Two coil springs carry the back of a bicycle saddle. Each stands on a steel cross plate and must be centred there by a small seat. Heights are from the spring's foot, upward.

- Plate: 4.76 mm thick, top face at −1.5 mm, with a 12.2 mm hole under each spring.
- Spring: 26 mm outside, 18 mm inside.
- A 4.2 mm screw hangs from the saddle through spring, seat and plate. A 12 mm washer on its lower end pulls up against the seat and keeps the spring preloaded.
- As the saddle sinks, the screw slides down and moves up to 2.1 mm rearward within the seat. It must not bind.
- Load: up to 500 N from each spring.
- Outdoors, under the saddle; 200,000 a year.

The screw settles the bore. It moves 2.1 mm off centre and has a 2.1 mm radius, so it needs 4.2 mm; the bore's radius is 4.7 mm.

Around that bore the seat is a stepped ring. A 12 mm neck drops into the plate's hole and ends flush with its underside, where the washer bears on it. A flange 26 mm across and 1.5 mm thick matches the spring and spreads its 500 N over about 410 mm² of plate, little more than 1 MPa. Above it a 3 mm pilot, tapering from 17.6 to 17 mm, enters the coil easily and keeps it central.

The steps all face outward and the bore runs straight through, so the ring can be cold formed and pierced from C10C with hardly any waste. Zinc keeps off the rust.

The 12 mm washer would hold the seat to the spring but not to the plate: it is 0.2 mm smaller than the plate's hole, so lifting the bicycle by the back of the saddle would draw seat and washer up out of the plate. The saddle's designer is therefore asked to put an M6 washer 18 mm across on each screw instead; it still bears on the neck, and catches the plate by 2.9 mm all round. The seat keeps its shape, as its neck already ends level with the plate's underside.

The part in FreeCAD (millimetres):

```python
"""Spring seat."""

import FreeCAD as App
import Part
from FreeCAD import Vector

BRIDGE_T = 4.76
SPRING_SEAT = [(4.7, -BRIDGE_T - 1.5), (6, -BRIDGE_T - 1.5), (6, -1.5), (13, -1.5), (13, 0), (8.8, 0), (8.5, 3), (4.7, 3)]

points = [Vector(r, 0, z) for r, z in SPRING_SEAT]
profile = Part.Face(Part.makePolygon(points + points[:1]))
result = profile.revolve(Vector(0, 0, 0), Vector(0, 0, 1), 360)
Part.show(result)
```
